This nut turns the rotation of a lead screw into the stroke of an actuator's push rod. 5,000 are needed a year. Distances run forward from the rear stop face.

- Screw: steel, Tr12 x 2, with full thread from 3.5 mm onward.
- Surrounding tube: 26 mm bore with two opposite keyways, 5 mm wide and 29 mm across their floors. They must stop the nut turning.
- Rear stop: a fixed face with a 21 mm hole. Front stop: a fixed sleeve, 22.5 mm inside and 25.7 mm outside, at 116 mm. Stroke between them: 100 mm.
- Push rod: 22 mm outside, M18 x 1 internal thread 13 mm deep, rear face at 16 mm when retracted.
- A guide on the screw begins at 129 mm; stay clear of it when extended.
- Load 4,000 N both ways; 7,200 N and 6.4 N m when driven into a stop or obstacle.
- Grease for life.

Bronze CuSn12 slides on the steel screw and in the keyways. Both threads are turned in one chucking, so the rod runs true to the screw.

The stops are 116 mm apart and the stroke is 100, which makes the body 16 mm long. An M18 spigot lengthens the nut to 28 mm, 1 mm short of the guide at full extension. Retracted, 11.5 turns engage: 4,000 / (34.6 x 11.5) = 10 N/mm² on the flanks.

In pull, the spigot's 16.6 mm relief round the 12.5 mm thread root is the thin place: at most 7,200 / 94 mm² = 77 N/mm².

Two lugs, 4.8 mm wide, ride in the keyways. At overload each takes about 6.4 / (2 x 0.01365) = 234 N. The body is milled round them, and the cutter leaves hollows beside them.

Both mouths are countersunk to 13 mm, past the thread's root, so no feather edge is left.

The model, in build123d:

```python
"""Drive nut. It stops on the rear face and the front sleeve, which don't turn, so it can't lock like a nut on a bolt.
Two lugs ride in the tube's keyways; the cutter leaves a hollow beside each."""

from math import radians, tan
from build123d import *

LEAD = 2
FLANK = 15
SCREW_GAP = 0.68
NUT_L = 28
NUT_BODY_L = 16
NUT_BODY_D = 25.7
NUT_BORE = 10
NUT_ROOT_D = 12.5
NUT_LUG_D, NUT_LUG_W, NUT_CUTTER, NUT_MOUTH_D = 28.6, 4.8, 6, 13
ROD_THREAD = 18
TUBE_BORE = 26


def half(*points, plane=Plane.XZ):
    """A half section through (diameter, z) points, to be revolved."""
    return Face(Wire.make_polygon([plane.from_local_coords((d / 2, z)) for d, z in points]))


def band(d0, d1, z0, z1, plane=Plane.XZ):
    """The half section of a plain ring or groove."""
    return half((d0, z0), (d1, z0), (d1, z1), (d0, z1), plane=plane)


def groove_turn(root_d, mouth_d, root_w, flank, lead):
    """One turn of a right-handed thread groove that starts on +X at z = 0."""
    mouth_w = root_w + abs(mouth_d - root_d) * tan(radians(flank))
    section = half((root_d, -root_w / 2), (mouth_d, -mouth_w / 2), (mouth_d, mouth_w / 2), (root_d, root_w / 2))
    return Solid.sweep(section, Wire([Edge.make_helix(lead, lead, root_d / 2)]), is_frenet=True)


NUT_OUTSIDE = [(ROD_THREAD - 1.4, NUT_L), (ROD_THREAD, NUT_L - 0.7), (ROD_THREAD, NUT_BODY_L), (NUT_LUG_D - 1, NUT_BODY_L), (NUT_LUG_D, NUT_BODY_L - 0.5), (NUT_LUG_D, 0)]
NUT_MOUTH = [(NUT_MOUTH_D, 0), (NUT_BORE, (NUT_MOUTH_D - NUT_BORE) / 2)]  # countersunk past the thread's root, at both ends
NUT_RELIEF = (ROD_THREAD - 1.4, NUT_BODY_L, NUT_BODY_L + 2)
NUT_CORNER = (TUBE_BORE / 2, (NUT_LUG_W + NUT_CUTTER) / 2)

turn = groove_turn(NUT_ROOT_D, NUT_BORE - 0.4, SCREW_GAP, FLANK, LEAD)
with BuildPart() as nut:
    revolve(half(*NUT_MOUTH, *[(d, NUT_L - z) for d, z in reversed(NUT_MOUTH)], *NUT_OUTSIDE), Axis.Z)
    revolve(band(NUT_RELIEF[0], ROD_THREAD, *NUT_RELIEF[1:]), Axis.Z, mode=Mode.SUBTRACT)
    with BuildSketch():
        Circle(NUT_LUG_D)
        Circle(NUT_BODY_D / 2, mode=Mode.SUBTRACT)
        Rectangle(3 * NUT_LUG_D, NUT_LUG_W, mode=Mode.SUBTRACT)
        with GridLocations(2 * NUT_CORNER[0], 2 * NUT_CORNER[1], 2, 2):
            Circle(NUT_CUTTER / 2)
    extrude(amount=NUT_BODY_L, mode=Mode.SUBTRACT)
    with Locations(*[(0, 0, z + LEAD / 2) for z in range(-2 * LEAD, NUT_L, LEAD)]):
        add(turn, mode=Mode.SUBTRACT)

result = nut.part
```
